Please design the rod that guides a small router's gantry from front to rear; two work side by side. Each spans two end beams whose inner faces are 405 mm apart. A beam has a 12.02 mm socket, 10 mm deep, with a 5 mm floor and a 6.6 mm hole through it on the rod's axis, open to the outside.

Two linear ball bushes of 12 mm bore, 60 mm between centres, run along the rod. With the carriage at this rod's side, they bring about 70 N of gantry weight and 50 N from the cutter, anywhere along the span. The rod must not turn or creep endwise. Dust settles on it. The quantity is 1,000 a year.

Ball bushes need a hard, ground track, so this is 12 mm hardened shaft steel. Only the ends are worked: faced, chamfered 0.5 mm to enter bushes and sockets, and tapped.

The length is 405 + 2 × 10 = 425 mm, so the rod bottoms in both sockets. An M6 thread, 18 mm deep in each end, lets a screw from outside pull it against the socket's floor. That stops it turning or creeping.

Strength is ample: 120 × 405/4 = 12,150 N mm over a modulus of 170 mm³ gives 71 MPa. Stiffness is the weak side. At mid-span 120 N bends the rod 0.19 mm with its ends fully held, and 0.78 mm with them free. The bushes fix the diameter, so firm end screws are the only help available here.

The model, in OpenSCAD:

```openscad
// Y rod.

$fn = 96;

LEAD_IN = 0.5;  // chamfer at each end of the rod
PITCH = 1;  // coarse M6 thread
FLAT_T = 15;
ROD_D = 12;
ROD_TAP = 18;
BED_L = 435;
Y_SOCKET = 10;
Y_ROD_L = BED_L - 2 * (FLAT_T - Y_SOCKET);
eps = 0.01;

// A drilling down from z = 0.
module hole(d, depth) {
    translate([0, 0, -depth])
        cylinder(d = d, h = depth + eps);
}

// A blind thread, drilled three pitches deeper.
module tapped(d, depth) {
    hole(d, depth);
    hole(d - PITCH, depth + 3 * PITCH);
}

length = Y_ROD_L;
r = ROD_D / 2;

difference() {
    rotate_extrude()
        polygon([
            [0, 0], [r - LEAD_IN, 0], [r, LEAD_IN],
            [r, length - LEAD_IN], [r - LEAD_IN, length], [0, length]
        ]);

    translate([0, 0, length])
        tapped(6, ROD_TAP);
    rotate([180, 0, 0])
        tapped(6, ROD_TAP);
}
```
